In a double rotary tablet press, a ring turning at 30 rpm holds 35 customer-owned dies, 38.1 mm across and 23.82 mm high, flush with its top face on a 500 mm pitch circle. Measured from its axis and down from that face, the upper and lower turrets grip it at 0 and 30 mm, out to 400 mm diameter; each has a 299.9 mm spigot 8 mm long, and they share six M12 screw places and two 10 mm dowels on a 350 mm circle, from which the punch guides are also bored; one screw lies on a die's radius, and the dowels lie 30 and 210 degrees anticlockwise of it, seen from above. Each die has a lock groove centred 11.91 mm down and is dragged upward by about 2 kN at ejection, 24.95 mm punch tips enter from below, a fixed dust ring of 563 to 566 mm diameter ends 27 mm down, and food powder and a bronze scraper rub the face; 60 a year.

Thirty-five dies on a 500 mm circle stand 44.8 mm apart, so 6.7 mm of metal is left between the pockets. The ring is 580 mm across, which leaves 21 mm outside each pocket for a radial M12 thread. A 20 mm lock screw then ends 3 mm inside the rim.

Of the 30 mm between the turrets, 23.82 mm is pocket and 6.2 mm is floor. A 28 mm hole through the floor clears the punch tip by 1.5 mm all round and leaves a 5 mm ledge that sets the die flush.

A groove 4.5 mm wide and deep takes the dust ring with 1.5 mm of play on each side and above it. It stays 7.6 mm below the lock threads.

Stainless 420 resists rust beside food powder and hardens against the scraper. The ring is plasma cut and turned, its screw holes and threads are made, and its pockets and dowel holes are bored undersize. Then it is hardened and ground on both faces and in the bore. Hardening can shift the pockets by a tenth of a millimetre or more, which is more than a punch tip's play in its die. So the dowel holes are ground to size only now, and the pockets are finished from them, in width and depth, so that dies and punch guides line up.

The model, in CadQuery:

```python
"""Die table, about its axis; its top face is at z = 1165, its height over the floor."""

import cadquery as cq

CLEAR = {3: 3.4, 4: 4.5, 5: 5.5, 6: 6.6, 8: 9, 10: 11, 12: 13.5, 16: 17.5, 20: 22}  # ISO 273
SHEET = 1.5
SHROUD_R, SHROUD_TOP, SHROUD_GAP = 281.5, 1138, 1.5  # the fixed dust ring, which rises into a groove under the table
STATIONS, PITCH_R, TABLE_Z = 35, 250, 1165
DIE_D = 38.1
DIE_H = 23.82
TABLE_R = 290
TABLE_T = 30
TABLE_BORE_R = 150
TURRET_R = 175

TABLE_UNDERSIDE = TABLE_Z - TABLE_T

underside = cq.Workplane("XY", origin=(0, 0, TABLE_UNDERSIDE))
topside = cq.Workplane("XY", origin=(0, 0, TABLE_Z))

table = (
    underside.circle(TABLE_R).circle(TABLE_BORE_R).extrude(TABLE_T)
    .edges(cq.selectors.RadiusNthSelector(0)).chamfer(1)
    .edges(cq.selectors.RadiusNthSelector(-1)).chamfer(0.5)
)

inner, outer, top = SHROUD_R - SHROUD_GAP, SHROUD_R + SHEET + SHROUD_GAP, SHROUD_TOP + SHROUD_GAP  # the shroud's groove
groove = (
    underside.circle(outer).circle(inner).extrude(top - TABLE_UNDERSIDE)
    .faces(">Z").edges().fillet(1)
)
table = table.cut(groove)

# die pockets
table = (
    table.copyWorkplane(topside)
    .polarArray(PITCH_R, 0, 360, STATIONS)
    .cboreHole(28, DIE_D, DIE_H)
)

# M12 die locks
lock = cq.Solid.makeCylinder(12 / 2, 41, cq.Vector(0, 0, 0), cq.Vector(1, 0, 0))
locks = (
    cq.Workplane("XY", origin=(0, 0, TABLE_Z - DIE_H / 2))
    .polarArray(PITCH_R, 0, 360, STATIONS)
    .eachpoint(lambda loc: lock.moved(loc))
)
table = table.cut(locks)

# turret screws and dowels
table = (
    table.copyWorkplane(topside)
    .polarArray(TURRET_R, 0, 360, 6)
    .hole(CLEAR[12])
)
table = (
    table.copyWorkplane(topside)
    .polarArray(TURRET_R, 30, 360, 2)
    .hole(10)
    .faces("<Z").edges(cq.selectors.RadiusNthSelector(0)).chamfer(0.5)
)

result = table
```
